- Job: the fixed sealing face of a right-angle vacuum valve, and the link between its lower pipe and its housing.
- Datum: the ring's lower face, z = 0, on the valve axis.
- Lower pipe: 28 mm outside, 25 mm bore, square end at z = 1.
- Housing tube: 38.1 mm outside, 34.8 mm bore, square end at z = 2. Both joints must be leak-tight for good.
- A 32 mm disc shuts on the ring at z = 6.5. It carries an O-ring, 24 mm inside with 2 mm cord, and its metal rim lands outside 28.1 mm.
- The face must be flat after the tubes are joined, and can be reached only through the housing bore.
- Closing force up to 223 N.
- Gas way at least 300 mm².
- Vacuum to 1e-8 mbar, 0 to 100 °C.
- 2,000 a year.

The face has to stay flat although two welds sit a few millimetres below it. I turn the ring from 304 bar, which welds to the tubes without filler, and lap the face afterwards.

The seat is a 31 mm ring that stands 4.5 mm above the housing tube's end, with an open gap of 1.9 mm to the bore. The seam is therefore away from the face, and a lap can cover all of it. Chamfers of 0.3 mm leave a flat from 23.6 to 30.4 mm, which carries both the O-ring and the disc's rim. On the metal land, 223 N over 106 mm² is about 2 MPa.

The 23 mm bore gives 415 mm², and a 3 mm long cone leads to it from the pipe's 25 mm. A 34.7 mm pilot, 0.5 mm high, centres the housing tube and melts into its weld. A socket 28.1 mm wide and 1 mm deep locates the pipe.

The model, in CadQuery:

```python
"""Seat ring."""

import cadquery as cq

TUBE_D, TUBE_BORE = 28, 25
WELD_PLAY, SOCKET_H = 0.1, 1
EDGE = 0.3
SHELL_D, SHELL_BORE = 38.1, 34.8
SEAT_LIP = 2
SEAT_EDGE = 0.5
SEAT_D, SEAT_H, SEAT_BORE = 31, 6.5, 23  # the seat stands clear of the shell and its weld
SEAT_PILOT, SEAT_CONE = 0.5, 3  # the pilot melts into the weld

cone = cq.Solid.makeCone(TUBE_BORE / 2, SEAT_BORE / 2, SEAT_CONE, pnt=cq.Vector(0, 0, SOCKET_H))

ring = (
    cq.Workplane("XY")
    .circle(SHELL_D / 2)
    .extrude(SEAT_LIP)
    .faces(">Z")
    .workplane()
    .circle((SHELL_BORE - WELD_PLAY) / 2)
    .extrude(SEAT_PILOT)
    .faces(">Z")
    .workplane()
    .circle(SEAT_D / 2)
    .extrude(SEAT_H - SEAT_LIP - SEAT_PILOT)
    .faces(">Z")
    .workplane()
    .hole(SEAT_BORE)
    .faces("<Z")
    .workplane()
    .hole(TUBE_D + WELD_PLAY, SOCKET_H)
    .cut(cone)
)
ring = ring.faces("<Z").edges(cq.selectors.RadiusNthSelector(-1)).chamfer(SEAT_EDGE)
ring = ring.faces(">Z").edges().chamfer(EDGE)

result = ring
```
